People lead a robot by a hollow plastic grip on its wrist, and this part anchors that grip. It lies on the wrist's domed cap, whose flat top is the datum. Under the cap, a metal carrier has three M3 threads on a 47 mm circle at 30°, 150° and 270°, and the cap must be clamped to it. The grip has a Ø72.4 mm bore at its foot and three screw wells on the same circle at 90°, 210° and 330°. Their feet press on a 1.2 mm circuit board whose underside must lie at 11 mm; the wells take 2.2 mm tapping screws that reach down to 4.7 mm. The grip's rim stands on a foam seal, Ø72 mm inside and squeezed to 0.7 mm, which lies on the cap round this part. Two cables come up side by side 13 mm from the centre, at 270°. A hand pushes sideways with 150 N, 21 mm above the datum. Yearly need: 800.

One moulding can clamp the cap, centre the grip and carry the board. I choose PC-ABS, which takes tapping screws well, so no inserts are needed.

The plate is a disc of Ø71.8 mm and 2.5 mm thick, 0.3 mm smaller all round than the grip's bore. Three M3 holes let screws clamp it and the cap to the carrier. Between them stand three Ø5 mm posts, whose tops at 11 mm support the board directly under the wells, so tightening doesn't bend it.

The hand's push tips the grip with 150 × 0.021 = 3.2 Nm. The grip's rim stands on soft foam, so the grip pivots on the feet of two wells, 35 mm from the third screw, which pulls with about 90 N. Of that screw's 6.3 mm in the post, 1.8 mm is its point. The other 4.5 mm of thread, sheared at Ø1.9 mm and 25 MPa, holds about 670 N. A Ø11 mm hole passes the cables and clears the nearest screw head by 2 mm. Edge and posts are tapered for the mould.

The part in CadQuery (millimetres):

```python
"""Grip plate. Clamps the wrist cap, centres the grip, and takes its screws. The cap's flat top, the datum, lies at z = 56."""

import math
import cadquery as cq

LEAD_IN = 0.5
CLEAR = {2: 2.4, 3: 3.4, 4: 4.5, 5: 5.5, 6: 6.6, 12: 13.5}
STUD_PCD = 47
STUD_AT = 60
CAP_TOP = 56
GRIP_PLATE_D = 71.8
GRIP_PLATE_T = 2.5
POST_D = 5
PILOT_D = 1.7
KEY_BOARD_Z = 67
GRIP_LEAD_AT = 13
GRIP_LEAD_HOLE = 11


def polar(r, angle):
    return r * math.cos(math.radians(angle)), r * math.sin(math.radians(angle))


def circle_of(pcd, count, start):
    """Points of a bolt circle."""
    return [polar(pcd / 2, start + k * 360 / count) for k in range(count)]


def turned(points):
    """Revolves a half section (r, z) about the z axis."""
    return cq.Workplane("XZ").polyline(points).close().revolve(360, (0, 0, 0), (0, 1, 0))


def drilled(points, d, z0, z1):
    return cq.Workplane("XY", origin=(0, 0, z0)).pushPoints(points).circle(d / 2).extrude(z1 - z0)


CAP_SCREWS = [(y, x) for x, y in circle_of(STUD_PCD, 3, STUD_AT)]
GRIP_POSTS = [(x, -y) for x, y in CAP_SCREWS]

PLATE_TOP = CAP_TOP + GRIP_PLATE_T
POST = [(0, PLATE_TOP - 1), (POST_D / 2 + 0.2, PLATE_TOP - 1), (POST_D / 2, KEY_BOARD_Z), (PILOT_D / 2 + 0.05, KEY_BOARD_Z), (PILOT_D / 2 - 0.05, PLATE_TOP), (0, PLATE_TOP)]

plate = (
    turned([(0, CAP_TOP), (GRIP_PLATE_D / 2, CAP_TOP), (GRIP_PLATE_D / 2 - 0.1, PLATE_TOP), (0, PLATE_TOP)])
    .faces(">Z").edges().chamfer(LEAD_IN)
)
for x, y in GRIP_POSTS:
    plate = plate.union(turned(POST).translate((x, y, 0)))

result = (
    plate
    .cut(drilled(CAP_SCREWS, CLEAR[3], CAP_TOP, PLATE_TOP))
    .cut(drilled([(0, -GRIP_LEAD_AT)], GRIP_LEAD_HOLE, CAP_TOP, PLATE_TOP))
)
```
